We're building a welded arch that hangs a gripper from a palletizing robot, and need its horizontal top member. Datum: the middle of its top face.

- On top: a round mounting plate, 236 mm across, centred.
- At the ends: tubes of 80 × 40 mm, 80 mm across the frame, that slope down at 45°. The outer corners of the arch lie 273 mm each side.
- Underneath, 40 mm down: a post 80 mm square at the middle, and two posts 40 mm long (along the bar) centred 66 mm each side.

The robot starts and stops the gripper with 670 N m about the vertical. Sideways acceleration adds 370 N m of tilt, and 2.2 kN hang from the plate. All of that passes from plate to posts and ends through this piece, many times an hour. Weight counts. 100 a year.

The neighbours are 80 × 40 mm tubes, so the bar takes the same section and the mitres close edge to edge. It is sawn from stock S235 tube at 22.5° at both ends, half of the 45° bend. That makes it 546 mm long on top and 529 mm on its middle.

Overall bending is small: half the twist, 335 N m, over a section modulus of 17,000 mm³ gives 20 MPa. What matters is the wall itself. The plate pulls on the top wall and the posts on the bottom one, so each swing tries to rack the tube's section out of square. A wall's stiffness against that grows with the cube of its thickness, and 4 mm is four times as stiff as 2.5 mm.

Five 9 mm holes go through the top wall, all at one end and outside the mounting plate.

The part in build123d (millimetres):

```python
"""Top bar: x runs along it from one end of its middle line, and z up. The brief's datum is at (TOP_BAR / 2, 0, TUBE_DEEP / 2)."""

import math
from collections import namedtuple
from build123d import *

Around = namedtuple("Around", "x y r")  # a circle that an outline wraps round
CUT, KEEP = Mode.SUBTRACT, Mode.INTERSECT
SIDE = Plane.XZ  # x along the bar, y up, z toward -Y
TUBE_WIDE, TUBE_DEEP, TUBE_WALL, TUBE_R = 80, 40, 2.5, 5
TOP_WALL = 4  # each swing racks the top bar between the disc and the posts
ARCH_FLAT = 273
VENT_HOLES = [(-250, -8), (-230, -8), (-202, -8), (-173, 8), (-137, 8)]


def outline(*points):
    """An anticlockwise outline through corners (x, y), rounded corners (x, y, radius) and circles Around(x, y, r)."""
    spots = [Vector(p[0], p[1]) for p in points]
    wraps = [p.r if isinstance(p, Around) else 0 for p in points]
    ways = []
    for k in range(len(points)):
        n = (k + 1) % len(points)
        step = spots[n] - spots[k]
        ways.append(step.normalized().rotate(Axis.Z, -math.degrees(math.asin((wraps[n] - wraps[k]) / step.length))))
    bends = []
    for k, (point, spot, wrap) in enumerate(zip(points, spots, wraps)):
        come, go = ways[k - 1], ways[k]
        turn = math.atan2(come.cross(go).Z, come.dot(go))
        if wrap:
            out, sweep_angle = Vector(come.Y, -come.X) * wrap, math.degrees(turn) % 360
            bends.append([spot + out.rotate(Axis.Z, sweep_angle * share) for share in (0, 0.5, 1)])
        elif len(point) > 2:
            back = point[2] * math.tan(abs(turn) / 2)
            crown = spot + (go - come).normalized() * point[2] * (1 / math.cos(turn / 2) - 1)
            bends.append([spot - come * back, crown, spot + go * back])
        else:
            bends.append([spot])
    edges = []
    for before, bend in zip(bends[-1:] + bends, bends):
        edges.append(Edge.make_line(before[-1], bend[0]))
        if len(bend) == 3:
            edges.append(Edge.make_three_point_arc(*bend))
    face = Face(Wire(edges))
    return face if face.normal_at().Z > 0 else -face


def oblong(x0, x1, y0, y1, r=0):
    return outline(*[(x, y, r) if r else (x, y) for x, y in ((x0, y0), (x1, y0), (x1, y1), (x0, y1))])


def disc(d, at=(0, 0)):
    return Face(Wire.make_circle(d / 2, Plane((*at, 0))))


def slab(face, z0, z1, mode=Mode.ADD, on=Plane.XY):
    extrude(on.offset(z0) * face, z1 - z0, dir=on.z_dir, mode=mode)


def rounds(d, z0, z1, at=((0, 0),), mode=Mode.ADD, on=Plane.XY):
    extrude([on.offset(z0) * disc(d, p) for p in at], z1 - z0, dir=on.z_dir, mode=mode)


def holes(d, z0, z1, at=((0, 0),), on=Plane.XY):
    rounds(d, z0, z1, at, CUT, on)


def frame_tube(long, deep=TUBE_DEEP, mitres=(0, 0), wall=TUBE_WALL):
    """A length of box tube along x, measured on its middle; the mitres make its top side the longer."""
    start, end = (deep * math.tan(math.radians(m)) for m in mitres)
    y, z = TUBE_WIDE / 2, deep / 2
    with BuildPart() as tube:
        slab(oblong(-y, y, -z, z, TUBE_R), -deep, long + deep, on=Plane.YZ)
        slab(oblong(wall - y, y - wall, wall - z, z - wall, TUBE_R - wall), -deep, long + deep, CUT, Plane.YZ)
        slab(outline((start, -deep), (long - end, -deep), (long + end, deep), (-start, deep)), -TUBE_WIDE, TUBE_WIDE, KEEP, SIDE)
    return tube.part


MITRE = 22.5
MITRE_BACK = TUBE_DEEP / 2 * math.tan(math.radians(MITRE))
TOP_BAR = 2 * (ARCH_FLAT - MITRE_BACK)

with BuildPart() as bar:
    add(frame_tube(TOP_BAR, mitres=(MITRE, MITRE), wall=TOP_WALL))
    holes(9, 0, TUBE_DEEP, [(x + TOP_BAR / 2, y) for x, y in VENT_HOLES])

result = bar.part
```
